The front bearing plate of a pressure gauge movement, which also carries the dial. Datum: pointer axis (0, 0), y up, seen from the front.

- Pointer shaft: journal 2.45 mm at (0, 0).
- Sector arbor: pivot 1.95 mm at (20.85, -10.62).
- Pillars: 4 mm shoulders with 2.5 mm tenons at (-6, 10) and (19.74, 0.32), riveted from the front.
- Dial: lies flat on the front face, so nothing may stand proud. Two M1.6 screws at (±6.2, -22.5) enter 2.2 mm; there is free space behind.
- A screw with a 5.6 mm head at (0, -21), behind the plate, must be reached from the front.
- The bend of the sector's adjusting loop, right of x = 15 and below y = -15.5, must stay reachable.
- Light bearing loads; dry or in glycerine.
- Quantity: 60,000 a year.

Two bearings, two rivets and two threads fix the points; the outline joins them and leaves the tools room. The lower edge on the right stops at y = -15, above the bend of the sector's loop. At the bottom, two legs 6.3 mm wide run down to the dial screws. The 6.4 mm slot between them clears the 5.6 mm screw head by 0.4 mm on each side.

Brass C260 sheet 1.6 mm thick is pierced and blanked in one stroke. It gives the M1.6 threads about four and a half turns.

Bearings are reamed to 2.5 and 2.0 mm in one jig, which holds the gear centres. The 2.6 mm pillar holes are countersunk to 3.6 mm, so the riveted tenons finish flush under the dial.

The model, in OpenSCAD:

```openscad
// Front plate.

$fn = 96;

DIAL_SCREWS = [[-6.2, -22.5], [6.2, -22.5]];
DIAL_M = 1.6;
PLATE_T = 1.6;
MODULE = 0.3;
PINION_TEETH = 12;
SECTOR_TEETH = 144;
PIVOT_D = 2;
JOURNAL_D = 2.5;
FAN = [-38.75, 13.75];
ARBOR_ANGLE = -27;
UNDERRUN = 8;
BANKING_R = 11;
PILLAR_D = 4;
TENON_D = 2.5;
SINK_D = 3.6;
RIVET_PLAY = 0.1;
HAIR_T = 0.1;
HAIR_R = 3.3;
HAIR_STEP = 0.4;
HALF_TURNS = 12;
HAIR_TAIL = 10;
WRAP_R = PILLAR_D / 2 + HAIR_T;
eps = 0.01;

function polar(r, angle) = r * [cos(angle), sin(angle)];

ARBOR = polar(MODULE * (PINION_TEETH + SECTOR_TEETH) / 2, ARBOR_ANGLE);
HAIR_END = [-HAIR_R - HAIR_STEP * HALF_TURNS, HAIR_TAIL];
BANKING_ANGLE = ARBOR_ANGLE + 180 + FAN[0] - UNDERRUN - asin(PILLAR_D / 2 / BANKING_R);
PILLARS = [HAIR_END + [WRAP_R, 0], ARBOR + polar(BANKING_R, BANKING_ANGLE)];

function unit(v) = v / norm(v);

// Points of the arc of radius r that rounds corner p between its neighbours a and b.
function corner_arc(a, p, b, r, steps = 24) =
    let (
        u = unit(a - p),
        v = unit(b - p),
        half = acos(u * v) / 2,
        centre = p + unit(u + v) * r / sin(half),
        from = p + u * r / tan(half) - centre,
        start = atan2(from.y, from.x),
        turn = sign(u.y * v.x - u.x * v.y) * (180 - 2 * half)
    )
    [for (i = [0 : steps]) centre + polar(r, start + turn * i / steps)];

// A polygon from corners (x, y, radius).
module rounded_polygon(corners) {
    n = len(corners);
    xy = [for (c = corners) [c.x, c.y]];
    polygon([
        for (i = [0 : n - 1])
            each corner_arc(xy[(i + n - 1) % n], xy[i], xy[(i + 1) % n], corners[i][2])
    ]);
}

module hole(d) {
    translate([0, 0, -eps])
        cylinder(h = PLATE_T + 2 * eps, d = d);
}

// A movement plate; side and foot list the corners (x, y, radius) at its upper right and round the screws at its foot.
module plate(side, foot, bearing_d) {
    corners = concat(
        [[10, -15, 3], [25.5, -15, 4]],
        side,
        [[4, 4.5, 6], [-4, 14, 4], [-12, 14, 4], [-12, 4, 4]],
        foot
    );
    difference() {
        linear_extrude(PLATE_T)
            rounded_polygon(corners);
        hole(bearing_d);
        translate(ARBOR)
            hole(PIVOT_D);
        for (p = PILLARS)
            translate(p)
                hole(TENON_D + RIVET_PLAY);
    }
}

// A 90 degree countersink in the plate's top face.
module countersink(d, sink_d) {
    depth = (sink_d - d) / 2;
    translate([0, 0, PLATE_T - depth - eps])
        cylinder(h = depth + 2 * eps, r1 = d / 2 - eps, r2 = sink_d / 2 + eps);
}

difference() {
    plate(
        [[25.5, 4.5, 3]],
        [[-9.5, -26, 2.5], [-3.2, -26, 2.5], [-3.2, -17, 3], [3.2, -17, 3], [3.2, -26, 2.5], [9.5, -26, 2.5]],
        JOURNAL_D
    );
    for (p = PILLARS)
        translate(p)
            countersink(TENON_D + RIVET_PLAY, SINK_D);
    for (p = DIAL_SCREWS)
        translate(p)
            hole(DIAL_M);
}
```
